- Carries one end of a transport beam above an oven's deck; the drive is below.
- Datum: the top of an aluminium slide, 20 mm thick, on which the post stands. The beam's underside is 97 mm up.
- The beam is 20 mm wide with a 3 mm floor. A shoulder screw holds it, with an M6 thread 9 mm long. On some posts the beam slides by 4 mm either way as it grows.
- The deck lies 34 to 46 mm up and has a 26 mm slot. Silicone lips under it close the slot and part round the post.
- The post travels 340 mm along the slot and 50 mm across, and rises 15 mm.
- It is fitted from above, after the deck.
- A jammed beam loads it, 138 mm up, with 170 N crosswise or 700 N along the slot.
- Heat and flux vapour above the deck. 160 a year.

The thinner the post is at the lips, the less they open. So I turn a 20 mm bar down to 12 mm between 8 and 46 mm up. Lowered, the post meets the lips about 33 mm up; raised, 18 mm up. Both lie within the neck.

A crosswise jam bends the neck's lower end with 170 N x 130 mm = 22 N·m. A 12 mm section has a modulus of 170 mm³, which gives 130 MPa. 304 stands that, and flux too. The cylinder's full 295 N would give 230 MPa, close to 304's yield, and has to be tested. The 700 N along the slot would give 540 MPa, over twice 304's yield, and bend the post. So I ask the drive's designer to limit its force along the slot to 200 N, peaks included: 200 N x 130 mm / 170 mm³ gives 150 MPa, which 304 stands.

Above the neck the full 20 mm gives the beam a broad seat to slide on. An M6 hole there, 14 mm deep, takes the screw.

The foot is an M12 thread, 16 mm long, for the 20 mm slide. 

Flats 17 mm apart, 64 to 76 mm up, are within a spanner's reach above the deck. The post is turned from bright bar and passivated.

The model, in OpenSCAD:

```openscad
// Beam post. It is necked where it runs between the lips of the slot's seal, lifted or not.

$fn = 96;
eps = 0.01;

LIFT_CYLINDER = [50, 15, 65, 60, 46.5, 8, 16, 8, 10, -16];  // ISO 21287
BLOCK_20 = [30, 4.6, 44, 77.5, 36, 32, 5, 6];
BLOCK_15 = [28, 4.3, 34, 61.4, 26, 26, 4, 5];
CARRIAGE = 15;
BEAM = [20, 40, 3];
BEAM_TOP = 901;
BEARER_TOP = 578;
RAIL_PAD = [30, 10];
CARRIAGE_Z = BEARER_TOP + RAIL_PAD[1] + BLOCK_20[0];
LIFT_Z = CARRIAGE_Z + CARRIAGE + LIFT_CYLINDER[3] + LIFT_CYLINDER[7];
SLIDE = [44, 20];
POST = [20, BEAM_TOP - BEAM[1] - (LIFT_Z + CARRIAGE + BLOCK_15[0] + SLIDE[1]), 12, 16];
POST_NECK = [12, 8, 46];
SIDES = [-1, 1];
COARSE = [[3, 0.5], [4, 0.7], [5, 0.8], [6, 1], [8, 1.25], [10, 1.5], [12, 1.75], [16, 2], [20, 2.5]];

// Its shoulder seats on z = 0; a spanner takes its flats.
module guide_rod(d, length, thread, thread_length, flats_z = 10) {
    r = d / 2;
    pitch = lookup(thread, COARSE);
    relief = 2 * pitch;
    neck = round(10 * (thread / 2 - 0.7 * pitch)) / 10;

    difference() {
        rotate_extrude()
            polygon([
                [0, -thread_length],
                [neck, -thread_length],
                [thread / 2, thread / 2 - neck - thread_length],
                [thread / 2, -relief],
                [neck, -relief],
                [neck, 0],
                [r, 0],
                [r, length - 1.5],
                [r - 1.5, length],
                [0, length]
            ]);
        for (s = SIDES)
            translate([0, s * (r - 1.5 + d) / 2, flats_z])
                cube([2 * d, d - r + 1.5, 12], center = true);
    }
}

r = POST[0] / 2;
neck = POST_NECK[0] / 2;
low = POST_NECK[1];
high = POST_NECK[2];

difference() {
    guide_rod(POST[0], POST[1], POST[2], POST[3], flats_z = high + 24);
    rotate_extrude()
        translate([neck, low])
            square([r - neck + 1, high - low]);
    translate([0, 0, POST[1] - 14])
        cylinder(d = 6, h = 14 + eps);  // M6
}
```
